Spacer inside a drone's right wing where a rotor boom hangs; 40 a year.

- Datum, mm: x outboard from the aircraft's centre plane, y aft, z up from the chord plane.
- Fits between two metal plates with faces at x 582 and 602. These carry the boom's loads.
- Wing there: y -136 to 220, leading edge swept back 5.3°, 13% thick, 3% cambered, skins 0.65.
- Through it: tubes of 29.6 at (y -12, z 7) and 12 at (133, 7); box 50 x 30 at (33, 10); 3 mm hinge rod at (155, 5); cables through the plates' 30 x 15 windows at (92, 9).
- Two 14 mm boom pillars rise from below at y -66 and 165, leaning 2° outboard through x 591.5 at z 0, to lugs 14 x 5 with undersides at z 17.5 and 2.5. Screws enter from above.
- Electrical socket 12 x 60, 18 deep, facing down at x 591.3, y 92, z -8, leaning likewise. Its leads leave toward the root.

The plates carry the boom, so this rib only holds them 20 mm apart, guides the pillars and houses the socket. Pockets that lean 2° among straight bores make it awkward to mill; sintered nylon gives them in one piece.

A 1.5 mm web stands in the middle, with a 1.2 mm rim for gluing to the skins. Bosses about 2 mm thick surround the tubes and the box, and solid columns surround the pillars.

The front pillar's seat is round, 14.3 mm. The rear one is a slot 2 mm longer fore and aft, so a small error in the pillars' spacing does not jam the boom. Slots right through the rib clear the lugs, and 11 mm wells lead the screws down to them.

The socket's pocket is open toward the root. The socket slides in sideways with its leads already on, and is glued to the pocket's walls. The inner plate then closes the rib but does not hold the socket: it stands 3.3 mm away, and the pocket is open below, so the glue alone takes the pull when the boom is unplugged.

The model, in build123d:

```python
"""Boom rib right.

It is drawn as the left one, with x outboard, and mirrored at the end: in the result outboard is -x, and the rib lies from x = -582 to -602.
"""

import math
from collections import namedtuple
from functools import cache
from build123d import *

BOND = 0.12  # glue line between a skin and what it covers
SLIP = 0.2  # play on the diameter of glued and sliding seats
Panel = namedtuple("Panel", "place root tip nose sweep trail thick camber hinge flap_from flap_to flap_radius horn skin")
WING_Z, BOOM_X, BOOM_Z = 410, 590, 366
WING = Panel(Location((0, 0, WING_Z)), 200, 1496, -172, 5.3, 220, 0.13, 0.03, 155, 760, 1496, 8.5, 1100, 0.65)
EDGE = 0.45
HINGE_WAY = 4
Tube = namedtuple("Tube", "y z d bore start end")
MAIN_SPAR = Tube(-12, 7, 29.6, 26, 2, 1001.5)
OUTER_SPAR = Tube(25, 7, 20, 18, 746, 1496)
REAR_SPAR = Tube(133, 7, 12, 10, 170, 1496)
TAIL_SPAR = Tube(1112, 0, 12, 10, 2, 550)
BOX, BOX_AT, BOX_ENDS = (50, 30, 1, 3), (33, 10), (202.7, 601.9)  # wide, high, wall, corner; y and z; x
CHEEK_WINDOW = (30, 15)
BOOM_RIB_X = 592
WING_DUCT = (92, 9)
BOOM_RIB = 20
THIN_WEB = 1.5
CONNECTOR = (12, 60, 12)
ANGLED_SOCKET = 18
BOOM_CANT = 2  # the rotors lean outward, for yaw control
BOOM_PLACE = Location((BOOM_X, 0, BOOM_Z), (0, BOOM_CANT, 0))
BOOM_SPAR = (38, 30, 1, 3)
BOOM_SPAR_Z = 3
SPAR_TOP = BOOM_SPAR_Z + BOOM_SPAR[1] / 2
FRONT_BOLT, REAR_BOLT = -66, 165
BOOM_BOLTS = {FRONT_BOLT: 60, REAR_BOLT: 45}  # y: length of the screw
BOOM_SCREW_TIP = 6.5
SCREW_WELL_D = 11
LUG = (19, 14, 5)
PILLAR_D = 14
PILLAR_FLOAT = 2
BOOM_PLUG_Y = WING_DUCT[0]
BOOM_PLUG_Z = 36
FOOT = (Align.CENTER, Align.CENTER, Align.MIN)
HEAD = (Align.CENTER, Align.CENTER, Align.MAX)


def tan(degrees):
    return math.tan(math.radians(degrees))


def steps(start, end, count):
    return [start + (end - start) * k / (count - 1) for k in range(count)]


def naca(u, thick, camber):
    """Half thickness and mean line of a NACA four-digit section of chord 1."""
    half = 5 * thick * (0.2969 * u ** 0.5 - 0.126 * u - 0.3516 * u ** 2 + 0.2843 * u ** 3 - 0.1036 * u ** 4)
    return half, camber * ((0.8 * u - u * u) / 0.16 if u < 0.4 else (0.2 + 0.8 * u - u * u) / 0.36)


def foil_point(nose, trail, thick, camber, u, side, wall=0, edge=EDGE):
    """(y, z) on the upper (side 1) or lower (-1) surface at u of the chord, a wall further in."""
    def outer(u):
        half, mean = naca(u, thick, camber)
        return Vector(nose + u * (trail - nose), (trail - nose) * (mean + side * half) + side * edge * u)
    along = (outer(u + 1e-6) - outer(u)).normalized() if u else Vector(0, side)
    return outer(u) + Vector(along.Y, -along.X) * side * wall


def foil_wire(nose, trail, thick, camber, spot, wall=0, end=None, edge=EDGE, count=19):
    """A closed section from its nose to y = end; spot(y, z) places its points."""
    last = ((end or trail) - nose) / (trail - nose)
    side = lambda s: [foil_point(nose, trail, thick, camber, last * v * v, s, wall, edge) for v in steps(0, 1, count)]
    points = [spot(p.X, p.Y) for p in side(1)[::-1] + side(-1)[1:]]
    return Wire([Edge.make_spline(points, parameters=list(range(len(points)))), Edge.make_line(points[-1], points[0])])


def foil(panel, x):
    return panel.nose + (x - panel.root) * tan(panel.sweep), panel.trail, panel.thick, panel.camber


def skin_height(panel, x, y, side, wall=0):
    nose, trail, *_ = foil(panel, x)
    u = (y - nose) / (trail - nose)
    for _ in range(3):
        point = foil_point(*foil(panel, x), u, side, wall)
        u += (y - point.X) / (trail - nose)
    return point.Y


def panel_body(panel, x0, x1, wall=0, end=None):
    """The panel between two stations, or with a wall the room inside it as far as y = end."""
    return Solid.make_loft([foil_wire(*foil(panel, x), lambda y, z: Vector(x, y, z), wall, end) for x in (x0, x1)], ruled=True)


ALONG_X = Rot(0, 90, 0)


def flap_middle(panel):
    return (panel.flap_from + panel.flap_to) / 2


def hinge_place(panel, x):
    """On a flap's hinge line, with Y toward the trailing edge."""
    z = sum(skin_height(panel, flap_middle(panel), panel.hinge, side) for side in (1, -1)) / 2
    return Location((x, panel.hinge, z), (-math.degrees(math.atan2(z, panel.trail - panel.hinge)), 0, 0))


IN_WING = WING.place.inverse() * BOOM_PLACE  # the boom's frame, seen from the wing's
BOOM_PLUG = Pos(0, BOOM_PLUG_Y, BOOM_PLUG_Z)  # in the boom's frame
LUGS = {y: Pos(0, y, BOOM_SCREW_TIP + length - LUG[2]) for y, length in BOOM_BOLTS.items()}  # their undersides, in the boom's frame


def rod(place, d, length, align=None):
    """A round bar along the Z of a place, to add or to cut with; it is centred there unless aligned."""
    return Solid.make_cylinder(d / 2, length).moved(place * Pos(0, 0, {None: -length / 2, FOOT: 0, HEAD: -length}[align]))


def spar_seat(tube, x0, x1, extra=SLIP):
    return rod(Pos(x0, tube.y, tube.z) * ALONG_X, tube.d + extra, x1 - x0, FOOT)


def connector_seat(place, depth, extra=SLIP):
    with BuildPart() as seat:
        with BuildSketch(Plane(place)):
            RectangleRounded(CONNECTOR[0] + extra, CONNECTOR[1] + extra, 3 + extra / 2)
        extrude(amount=depth, both=True)
    return seat.part


def spars_at(panel, x):
    return [tube for tube in ((MAIN_SPAR, OUTER_SPAR, REAR_SPAR) if panel is WING else (TAIL_SPAR,)) if tube.start <= x <= tube.end]


def box_section(grow):
    wide, high, _, corner = BOX
    with BuildSketch() as section:
        with Locations(BOX_AT):
            RectangleRounded(wide + 2 * grow, high + 2 * grow, corner + grow)
    return section.sketch


def spar_seats(panel, x0, x1, extra=SLIP):
    """Holes or bosses for all the tubes that run between two stations."""
    middle = (x0 + x1) / 2
    seats = [spar_seat(tube, x0 - 1, x1 + 1, extra) for tube in spars_at(panel, middle)]
    if panel is WING and middle < BOX_ENDS[1]:
        with BuildPart() as box:
            with BuildSketch(Plane.YZ.offset(x0 - 1)):
                add(box_section(extra / 2))
            extrude(amount=x1 - x0 + 2)
        seats.append(box.part)
    return seats


def flanged_rib(x0, x1, web, thick, bosses):
    """A printed wing rib: a web that starts at x = web, a flange all round for the glue, and bosses round its spars and fittings."""
    end = WING.trail - 22
    with BuildPart() as rib:
        add(panel_body(WING, x0, x1, WING.skin + BOND, end))
        for a, b in ((x0 - 1, web), (web + thick, x1 + 1)):
            if b - a > 2:
                add(panel_body(WING, a, b, WING.skin + BOND + 1.2, end - 8).cut(*spar_seats(WING, x0 - 1, x1 + 1, 4), *bosses), mode=Mode.SUBTRACT)
        add(spar_seats(WING, x0, x1), mode=Mode.SUBTRACT)
    return rib.part


def on_rod(panel, x, d, length):
    """A boss or a hole on the hinge line, from x outward; a negative length runs inward."""
    return rod(hinge_place(panel, x) * ALONG_X, d, abs(length), FOOT if length > 0 else HEAD)


def pillar_seat(y, top):
    """In the boom's frame, from the spar up: round for the front pillar, a slot for the rear one."""
    with BuildPart() as seat:
        with BuildSketch(Plane.XY.offset(SPAR_TOP)):
            with Locations((0, y)):
                if y == FRONT_BOLT:
                    Circle((PILLAR_D + 0.3) / 2)
                else:
                    SlotOverall(PILLAR_D + 0.3 + PILLAR_FLOAT, PILLAR_D + 0.3, rotation=90)
        extrude(amount=top - SPAR_TOP)
    return seat.part


@cache
def make_boom_rib_left():
    """Spaces the two plates and guides the boom's pillars. The socket's pocket is open toward the root: the socket slides in with its leads on and is glued, before the inner plate goes on."""
    x0, x1, plug = BOOM_RIB_X - BOOM_RIB / 2, BOOM_RIB_X + BOOM_RIB / 2, IN_WING * BOOM_PLUG
    columns = [Solid.make_box(30, 24, 100).moved(IN_WING * Pos(-15, y - 12, 0)) for y in BOOM_BOLTS]
    with BuildPart() as rib:
        add(flanged_rib(x0, x1, BOOM_RIB_X - THIN_WEB / 2, THIN_WEB, [*columns, connector_seat(plug, ANGLED_SOCKET + 2, 4)]))
        add([connector_seat(plug, ANGLED_SOCKET + 0.1), on_rod(WING, x0, HINGE_WAY + 1, BOOM_RIB)], mode=Mode.SUBTRACT)
        with Locations(plug):
            Box(BOOM_RIB, CONNECTOR[1] + SLIP, 2 * ANGLED_SOCKET + 0.2, align=(Align.MAX, Align.CENTER, Align.CENTER), mode=Mode.SUBTRACT)
        with BuildSketch(Plane.YZ.offset(x0)):
            with Locations(WING_DUCT):
                RectangleRounded(*CHEEK_WINDOW, 4)
        extrude(amount=BOOM_RIB, mode=Mode.SUBTRACT)
        for y, lug in LUGS.items():
            with Locations(IN_WING * lug * Pos(0, 0, LUG[2] / 2)):
                Box(2 * BOOM_RIB, LUG[1] + 3, LUG[2] + 0.4, mode=Mode.SUBTRACT)
            add([pillar_seat(y, lug.position.Z + 1).moved(IN_WING), rod(IN_WING * lug, SCREW_WELL_D, 30, FOOT)], mode=Mode.SUBTRACT)
    return rib.part


part = make_boom_rib_left()

result = mirror(part, about=Plane.YZ)
```
